- A sliding lid of 6.4 kg runs on two guides, one on each side of a tank's opening. This is the left one.
- Datum: the opening's front left corner; "out" is to the left, "back" is to the rear.
- The lid's runner lies from 5 to 30 out. The lid is 360 mm long, and its front edge goes from -25 (shut) to 235 back (open).
- A liner under the lid passes 0.5 mm inside the opening's edge and is guided sideways.
- M5 threads lie under the worktop's holes, 20 out: for countersunk screws at 60, 210, 360 and 510 back, and for stop screws with 8.5 mm heads at -29.25 and 599.25.
- The hand force for the whole lid must stay under 50 N, without grease.
- Solvent vapour at 55 °C; 20 machines a year.

Without grease and in solvent vapour, PTFE is the plain choice. At a friction of 0.15 the lid's 63 N takes about 10 N to push.

The guide is cut from 5 mm sheet, 650 mm long, so that it lies under the runner over the whole travel and under both stops. Its inner edge is flush with the opening and guides the liner. Beside the opening it is 56 mm wide. Behind that a 32 mm tail is enough for the runner, which ends 30 mm out.

The four screw holes are countersunk to 12.2 mm, so that 11.2 mm heads lie 0.5 mm under the running face and don't touch the lid. The two end holes are plain, because the stop screws' heads have to stand up.

CAD program (CadQuery, mm):

```python
"""Left lid guide.

The origin lies on the running face, halfway along the guide and in line with its screws:
20 out and 285 back from the opening's front left corner. x points to the right, y to the rear, z up.
"""

import cadquery as cq

BOTH = (-1, 1)
TANK_Y = 240
MOUTH_L = 800
LID_W = 360
LID_FRONT = 355
LID_TRAVEL = 260
GUIDE_W, GUIDE_TAIL_W, GUIDE_L, GUIDE_T = 56, 32, 650, 5
GUIDE_Y = LID_FRONT + (LID_W - LID_TRAVEL) / 2
GUIDE_SCREW_X = MOUTH_L / 2 + 20
GUIDE_SCREW_Y, GUIDE_HOLE, GUIDE_SINK = (-225, -75, 75, 225), 5.5, 12.2
STOP_HEAD = 8.5
STOP_Y = (LID_W + LID_TRAVEL + STOP_HEAD) / 2
RIM_W = 320


def make_right_lid_guide():
    """It is wide beside the opening, and runs on as a narrow tail under the open lid."""
    edge, end, step = MOUTH_L / 2 - GUIDE_SCREW_X, GUIDE_L / 2, TANK_Y + RIM_W / 2 - GUIDE_Y
    return (
        cq.Workplane("XY")
        .polyline([(edge, -end), (edge + GUIDE_W, -end), (edge + GUIDE_W, step), (edge + GUIDE_TAIL_W, step), (edge + GUIDE_TAIL_W, end), (edge, end)])
        .close()
        .extrude(-GUIDE_T)
        .edges("|Z")
        .fillet(4)
        .faces(">Z")
        .workplane(origin=(0, 0, 0))
        .pushPoints([(0, y) for y in GUIDE_SCREW_Y])
        .cskHole(GUIDE_HOLE, GUIDE_SINK, 90)  # the heads lie 0.5 under the running face
        .pushPoints([(0, side * STOP_Y) for side in BOTH])
        .hole(GUIDE_HOLE)
    )


right = make_right_lid_guide()
result = right.mirror("YZ")
```
